With a thumb on this lever the user opens and shuts the fluid in a washing brush, in a quarter turn. Measured along its axis from the middle of the fluid's 10 mm bore, outward positive, it turns in a PP seat with a 1:5 taper, 14 mm in diameter at zero and running from -7.5 to 7.7 mm; the seat's front face is at 11 mm and has two stop lugs, each 40 degrees wide and 2.8 mm high, and an 8 mm tail must pass out at the back, at -9 mm, where a spring 6 mm long pulls with 20 N against a push-on clip for an 8 mm shaft. The fluid is at 38 °C and 0.25 bar, an O-ring of 15.5 x 1.5 mm seals the front and one of 8 x 1.5 mm the tail, and 2,000 levers are made a year.

Plug, tail, disc and arm are one injection moulding. Acetal slides well on the PP seat and is stiff enough for the arm.

The port is a drafted slot, 6.4 mm wide and 9.1 mm high at one side of the plug, and 6.2 by 8.9 mm at the other. Its narrow side lies round the plug: when shut, about 17 degrees of solid taper remain between the port's edge and the bore's.

The disc starts at 12 mm, 1 mm in front of the seat's face, so the taper seats before the disc can touch. Two 130 degree recesses in it meet the 40 degree lugs and allow 90 degrees.

On the taper, 20 N become about 200 N of pressure. With a friction of 0.2 at 7 mm radius the torque is 0.28 N m, or 6 N at the end of the 50 mm arm.

The tail's last 3.5 mm have no draft, because the clip needs a parallel 8 mm shaft. The arm is cored out to a channel.

CAD program (FreeCAD, mm):

```python
"""Brush lever. A taper plug with a tail for its spring, a disc that the lugs stop, and an arm."""

import math

import FreeCAD as App
import Part
from FreeCAD import Vector

DRAFT = 1
TAP_TURN = 90
BARREL_R = 11
BARREL_FRONT = 11
PLUG_R, PLUG_SLOPE, TAPER_FRONT, TAPER_BACK, TIGHT = 7, 0.1, 7.5, -7, 0.01  # a 1:5 taper
RING_SQUEEZED = 1.2
RING_ROOM = 2.3
FRONT_RING = 15.5
KNOB_T = 2.5
LUG_ANGLE = 40
LEVER_R = 13
DISC_Z = BARREL_FRONT + 1
ARM_Z, ARM_L, PLUG_POCKET = 20.5, 50, 6.2
TAIL_D = 8
TAIL_END = -17
TAIL_SEAT = 3.5  # the tail's end has no draft: it is the 8 mm h11 shaft that its push-on clip takes


def turned(*outline, angle=360):
    """A round body from its (r, z) outline."""
    points = [Vector(r, 0, z) for r, z in outline]
    profile = Part.Face(Part.makePolygon(points + points[:1]))
    return profile.revolve(Vector(0, 0, 0), Vector(0, 0, 1), angle)


def sectors(inner, outer, height, start, angle):
    """Two opposite parts of a ring before the valve's barrel, in the plug's frame."""
    draft = height * math.tan(math.radians(DRAFT))
    top = BARREL_FRONT + height
    sector = turned((inner, BARREL_FRONT), (outer, BARREL_FRONT), (outer - draft, top), (inner + draft, top), angle=angle)
    first, second = [sector.rotated(Vector(0, 0, 0), Vector(0, 0, 1), heading) for heading in (start, start + 180)]
    return first.fuse(second)


def on_taper(z, grow=0):
    return PLUG_R + PLUG_SLOPE * z + grow, z


def rounded_wire(width, length, radius, z):
    """A rectangle with round corners, centred on the Z axis."""
    x, y = width / 2 - radius, length / 2 - radius
    corners = [Part.makeCircle(radius, Vector(cx, cy, z), Vector(0, 0, 1), a, a + 90)
               for cx, cy, a in ((x, y, 0), (-x, y, 90), (-x, -y, 180), (x, -y, 270))]
    edges = []
    for i, corner in enumerate(corners):
        edges += [Part.makeLine(corners[i - 1].Vertexes[-1].Point, corner.Vertexes[0].Point), corner]
    return Part.Wire(edges)


def drafted(width, length, radius, height, draft):
    """A rounded block from z = 0 to height that narrows on its way."""
    inset = abs(height) * math.tan(math.radians(draft))
    return Part.makeLoft([rounded_wire(width, length, radius, 0),
                          rounded_wire(width - 2 * inset, length - 2 * inset, radius - inset, height)], True, True)


def side_profile(half_width, *outline):
    """A plate across the X axis from its (y, z) outline."""
    points = [Vector(-half_width, y, z) for y, z in outline]
    return Part.Face(Part.makePolygon(points + points[:1])).extrude(Vector(2 * half_width, 0, 0))


GLAND_R, GLAND_Z = FRONT_RING / 2 + RING_SQUEEZED, TAPER_FRONT + 0.2  # the front O-ring's room in the barrel


def port():
    """The slot across the lever's plug."""
    slot = drafted(7, 9.7, 3, 49, DRAFT / 2)
    # width along Y, height along Z, depth along X
    slot.Placement = App.Placement(Vector(-40, 0, 0), App.Rotation(Vector(1, 1, 1), 120))
    return slot


face, floor, tail, shoulder = DISC_Z + KNOB_T, ARM_Z + KNOB_T, TAIL_D / 2, GLAND_R - 0.15
root = PLUG_POCKET - 0.2

arm = drafted(7, ARM_L + 12, 1.5, 24, DRAFT).translated(Vector(0, 12 - (ARM_L + 12) / 2, root))
arm = arm.common(side_profile(
    7, (-6, 14), (-6, root), (6, root), (6, 14), (12, 14), (12, 22), (0, 29.5), (-ARM_L, floor), (-ARM_L, ARM_Z), (-LEVER_R - 0.2, ARM_Z),
    (-LEVER_R, DISC_Z), (-9, DISC_Z)))

# cores the arm out to a channel
groove = drafted(3, ARM_L + 5, 1, PLUG_POCKET - 30, DRAFT).translated(Vector(0, 9.5 - (ARM_L + 5) / 2, 30))
groove = groove.common(side_profile(
    3, (-ARM_L, 30), (-ARM_L, floor), (-10, floor), (-9.8, face), (-5.2, face), (-5, root), (5, root), (5.2, face), (10, face), (10, 30)))

lever = turned((0, -PLUG_POCKET), (1.8, -PLUG_POCKET), (2, TAIL_END), (tail - 0.6, TAIL_END), (tail, TAIL_END + 0.6), (tail, TAIL_END + TAIL_SEAT),
               (tail + 0.06, TAPER_BACK), on_taper(TAPER_BACK, TIGHT), on_taper(TAPER_FRONT, TIGHT),
               (FRONT_RING / 2 + TIGHT, GLAND_Z + RING_ROOM), (shoulder, GLAND_Z + RING_ROOM),
               (shoulder, DISC_Z), (LEVER_R, DISC_Z), (LEVER_R, face), (5.5, face), (5.3, PLUG_POCKET), (0, PLUG_POCKET))
lever = lever.cut(sectors(shoulder, BARREL_R + 0.3, face - BARREL_FRONT, -(TAP_TURN + LUG_ANGLE) / 2, TAP_TURN + LUG_ANGLE)).removeSplitter()
lever = lever.fuse(arm).removeSplitter()
lever = lever.cut(port()).cut(groove).removeSplitter()

result = lever
Part.show(result)
```
